Please design the base plate of a serving robot, 150 a year. Datum: mast axis, x sideways, y rearward, underside 100 mm above a mopped floor.

Swivel castors hang at (±116, −242) and (±158, 157), each on four M8 screws, 61.5 x 51.5. The front pair carries 260 N and touches the floor at y −212. Drive-arm supports take M6 at (±133, −150) and (±179, −150). Wheels and gearheads rise through x ±228, y −104 to 12, and must drop out downward. M8 pillars at (±155, −125) and (±155, 105) carry a deck.

The skirt's outer skin is an oval, 295 to the sides and behind, 351 ahead. Six brackets, 60° apart from dead ahead, hold it, each by an M6 screw 47 inside the skin. M4 screws for small units: (±35, −295), (±42, −140), (47, 256), (63, 253). A loom passes at (0, −190).

Everything bolts to one flat plate, so I cut it by laser from 6 mm S235 and tap it. M8 then gets nearly five threads, and the castors need no nuts.

The outline is a slot shape, 608 long and 540 wide, which stays inside the oval skirt and reaches all six brackets. One opening of 464 x 124 serves both drive units.

That opening is the weak place. Only 34 mm of plate is left beside its front corners. If those two strips took the front castors alone, their rear ends, 38 mm wide, would see 260 N x 228 mm / 456 mm3 = 130 MPa. S235 bears that, and the deck on its pillars bridges the opening as well.

A window of 116 x 60 between the front castors saves 0.3 kg. The pillar holes are 9 mm and plain, as the pillars are screwed from below. Paint keeps the mop water off.

CAD program (build123d, mm):

```python
"""Chassis plate. Its underside lies on z = 0; the heights of skirt, tabs and socket count from the floor, 100 mm lower."""

import functools
import math
from bisect import bisect
from itertools import accumulate
from build123d import *

CLEAR = {3: 3.4, 4: 4.5, 5: 5.5, 6: 6.6, 8: 9}  # clearance holes by thread
FLANGE_T = 6
SHEET_T = 2
WALL = 3
DRAFT = 1.5
TOOL_DEPTH = 12
LEAN = math.tan(math.radians(DRAFT))
PARTING = {"front": Plane.XZ, "back": Plane((0, 0, 0), (-1, 0, 0), (0, 1, 0)), "side": Plane.YZ}
SKIRT = [(5, 297, 352, 297, 2.25, 2.1), (60, 297, 352, 297, 2.25, 2.1), (130, 289, 346, 289, 2.25, 2.1), (245, 261, 298, 258, 2.15, 2.1),
         (370, 231, 230, 225, 2.1, 2.1), (520, 195, 182, 188, 2.1, 2.1), (620, 171, 155, 164, 2.1, 2.1), (720, 151, 131, 142, 2.1, 2.1),
         (820, 133, 111, 119, 2.1, 2.1), (858, 125, 102, 108, 2.05, 2.05), (880, 118, 98, 98, 2.05, 2.05), (900, 111, 94, 90, 2.05, 2.05)]
SOCKET_X = 60
SOCKET_Z = 130
SOCKET_BACK = 9
SOCKET_SCREWS = (16, 21)
CASTOR_H = 100
CASTOR_HOLES = (61.5, 51.5)
FRONT_CASTOR, REAR_CASTOR, AXLE_Y = (116, -242), (158, 157), -50  # the sprung drive wheels stand under the laden robot's centre of mass
CHASSIS_TOP = CASTOR_H + FLANGE_T
CHASSIS_SIZE = (608, 540)
CHASSIS_Y = -26
DRIVE_SLOT, DRIVE_SLOT_Y = (464, 124), AXLE_Y + 4  # each drive unit drops out through it when its pin is drawn
CHASSIS_WINDOW, CHASSIS_WINDOW_Y = (116, 60), -246  # lightens the plate between the front castors
LOWER_PILLARS = (310, 230, (0, -10))
TAB_Z = 85
TAB_LEAN = 4.8
TAB_HOLE = 42
TAB_PAD = 2
GROMMET_HOLE = 20
CHASSIS_GROMMETS = [(0, -190)]
GEAR_X = 138
PIVOT_Y = -100
PIVOT_AT = 18
SUPPORT_SCREWS = 46
TAPE_Y = -320
TAPE_SIZE = (170, 18, 40)
TAPE_SCREWS = 70
TAPE_FOOT = 16
READER_Y = -140
READER_HOLES = 84


def even(rows, count):
    """Rows at even steps, on curves that pass through the given ones and never overshoot them."""
    steps = [(math.dist(a[:2], b[:2]) + math.dist(a[2:4], b[2:4])) / 2 for a, b in zip(rows, rows[1:])]
    rates = [[(v - u) / h for u, v in zip(a, b)] for a, b, h in zip(rows, rows[1:], steps)]
    slopes = [rates[0], *([2 * p * q / (p + q) if p * q > 0 else 0 for p, q in zip(a, b)] for a, b in zip(rates, rates[1:])), rates[-1]]
    marks, out = [0, *accumulate(steps)], []
    for i in range(count):
        s = marks[-1] * i / (count - 1)
        k = min(bisect(marks, s), len(steps)) - 1
        t, h = (s - marks[k]) / steps[k], steps[k]
        out.append([(1 + 2 * t) * (1 - t) ** 2 * a + t * (1 - t) ** 2 * h * p + t * t * (3 - 2 * t) * b + t * t * (t - 1) * h * q for a, b, p, q in zip(rows[k], rows[k + 1], slopes[k], slopes[k + 1])])
    return out


def arch(u0, v0, u1, v1, high, n):
    """Thirteen evenly spaced points of a half section that stands on the parting plane. n: 2 an ellipse, 3 full."""
    middle, half = Vector(u0 + u1, v0 + v1) / 2, Vector(u1 - u0, v1 - v0) / 2
    turns = [k * math.pi / 200 for k in range(201)]
    rises = [high * math.sin(t) ** (2 / n) if 0 < k < 200 else 0 for k, t in enumerate(turns)]
    fine = [middle - half * (1 - LEAN * r / half.length) * math.copysign(abs(math.cos(t)) ** (2 / n), math.cos(t)) + Vector(0, 0, r) for t, r in zip(turns, rises)]
    run = [0, *accumulate((b - a).length for a, b in zip(fine, fine[1:]))]
    spots = [(bisect(run, s := run[-1] * k / 12) - 1, s) for k in range(1, 12)]
    return [fine[0], *(fine[i] + (fine[i + 1] - fine[i]) * ((s - run[i]) / (run[i + 1] - run[i])) for i, s in spots), fine[-1]]


def flanks(points):
    """The ways in which a half section leaves and meets the parting plane, with their draft."""
    across = points[-1] - points[0]
    return [Vector(across.X, across.Y).normalized() * LEAN + Vector(0, 0, way) for way in (1, -1)]


@functools.cache
def half_body(rows, side, inset=0, count=30):
    """Half of a sculpted body, lofted over its parting plane. With inset: the room inside a wall, which runs on below the parting as the forming tool does."""
    arches, wires = [arch(*row) for row in even(rows, count)], []
    for i, points in enumerate(arches):
        before, after = arches[max(i - 1, 0)], arches[min(i + 1, count - 1)]
        ways = [flanks(points)[0], *(b - a for a, b in zip(points, points[2:])), flanks(points)[1]]
        points = [p - way.cross(b - a).normalized() * inset for p, way, a, b in zip(points, ways, before, after)]
        if i in (0, count - 1):
            flat = (points[-1] - points[0]).cross(Vector(0, 0, 1)).normalized()
            points = [p - flat * (p - points[0]).dot(flat) for p in points]
        up, down = flanks(points)
        step = sum((b - a).length for a, b in zip(points, points[1:])) / 12
        corners = [points[-1], points[0]]
        if inset:
            points[0], points[-1] = points[0] - up * (0.5 + points[0].Z), points[-1] + down * (0.5 + points[-1].Z)
            corners = [points[-1], points[-1] + down * TOOL_DEPTH, points[0] - up * TOOL_DEPTH, points[0]]
        crown = Edge.make_spline(points, [up * step, down * step], parameters=list(range(13)), scale=False)
        wires.append(PARTING[side] * Wire([crown, *(Edge.make_line(a, b) for a, b in zip(corners, corners[1:]))]))
    return Solid.make_loft(wires)


def upright(table, side, inset=0):
    behind = side == "back"
    return half_body(tuple((-r[1], r[0], r[1], r[0], r[2 + behind], r[4 + behind]) for r in table), side, inset)


def skirt_body(side, inset=0):
    return upright(SKIRT, side, inset)


def grid(span_x, span_y, at=(0, 0)):
    return [(at[0] + i * span_x / 2, at[1] + k * span_y / 2) for i in (-1, 1) for k in (-1, 1)]


def pair(x, y=0):
    return [(x, y), (-x, y)]


def facing(at, way):
    """A place whose z points along way, with x level."""
    level = Vector(0, 0, 1).cross(Vector(way))
    return Plane(at, level if level.length > 1e-6 else (1, 0, 0), way).location


def on_skin(body, inside, way):
    """Where a line from inside leaves a body, with z square to its skin."""
    point, normal = max(body.find_intersection_points(Axis(inside, way)), key=lambda hit: hit[0].dot(Vector(way)))
    return facing(point, normal)


def bearing_from_front(angle):
    return Vector(0, -1, 0).rotate(Axis.Z, angle)


@functools.cache
def tab_places():
    """Six skirt tabs: each place lies level with the chassis' top, over the middle of the leg's outer face, with x pointing outward."""
    places = []
    for angle in range(0, 360, 60):
        way = bearing_from_front(angle)
        skin = Plane(on_skin(skirt_body("front" if way.Y < 0 else "back"), (0, 0, TAB_Z), way))
        level = Vector(skin.z_dir.X, skin.z_dir.Y).normalized()
        spot = skin.origin - level * (WALL + TAB_PAD) / math.cos(math.radians(TAB_LEAN))
        places.append(Plane((spot.X, spot.Y, CHASSIS_TOP), level, (0, 0, 1)).location)
    return places


@functools.cache
def socket_port():
    return on_skin(skirt_body("back"), (SOCKET_X, 0, SOCKET_Z), (0, 1, 0))


def socket_place():
    """On the outer face of the socket's bracket, which stands upright."""
    port = Plane(socket_port())
    return facing(port.origin, (port.z_dir.X, port.z_dir.Y, 0)) * Pos(0, 0, -SOCKET_BACK)


SOCKET_FEET = [Pos(x, CHASSIS_TOP + SHEET_T - SOCKET_Z, -z) * Rot(-90, 0, 0) for x, z in pair(SOCKET_SCREWS[0] / 2, SOCKET_SCREWS[1])]  # the screws' places on the bracket
SUPPORT_HOLES = [(hand * (GEAR_X + PIVOT_AT + k * SUPPORT_SCREWS / 2), AXLE_Y + PIVOT_Y) for hand in (1, -1) for k in (-1, 1)]
CASTORS = pair(*FRONT_CASTOR) + pair(*REAR_CASTOR)
CASTOR_SCREWS = [hole for at in CASTORS for hole in grid(*CASTOR_HOLES, at)]
TAPE_BACK = TAPE_Y + TAPE_SIZE[1] / 2


def spread(places, spots, z=0):
    return [place * Pos(x, y, z) for place in places for x, y in spots]


spots = lambda places: [(round(place.position.X, 2), round(place.position.Y, 2)) for place in places]
patterns = [(8, CASTOR_SCREWS), (6, SUPPORT_HOLES + spots(spread(tab_places(), [(-TAB_HOLE, 0)]))), (CLEAR[8], grid(*LOWER_PILLARS)), (GROMMET_HOLE, CHASSIS_GROMMETS),
            (4, pair(TAPE_SCREWS / 2, TAPE_BACK + TAPE_FOOT) + pair(READER_HOLES / 2, READER_Y) + spots(socket_place() * foot for foot in SOCKET_FEET))]
with BuildPart() as plate:
    with BuildSketch():
        with Locations((0, CHASSIS_Y)):
            SlotOverall(*CHASSIS_SIZE, rotation=90)
        for size, y in ((DRIVE_SLOT, DRIVE_SLOT_Y), (CHASSIS_WINDOW, CHASSIS_WINDOW_Y)):
            with Locations((0, y)):
                RectangleRounded(*size, 8, mode=Mode.SUBTRACT)
        for d, places in patterns:
            with Locations(*places):
                Circle(d / 2, mode=Mode.SUBTRACT)
    extrude(amount=FLANGE_T)

result = plate.part
```
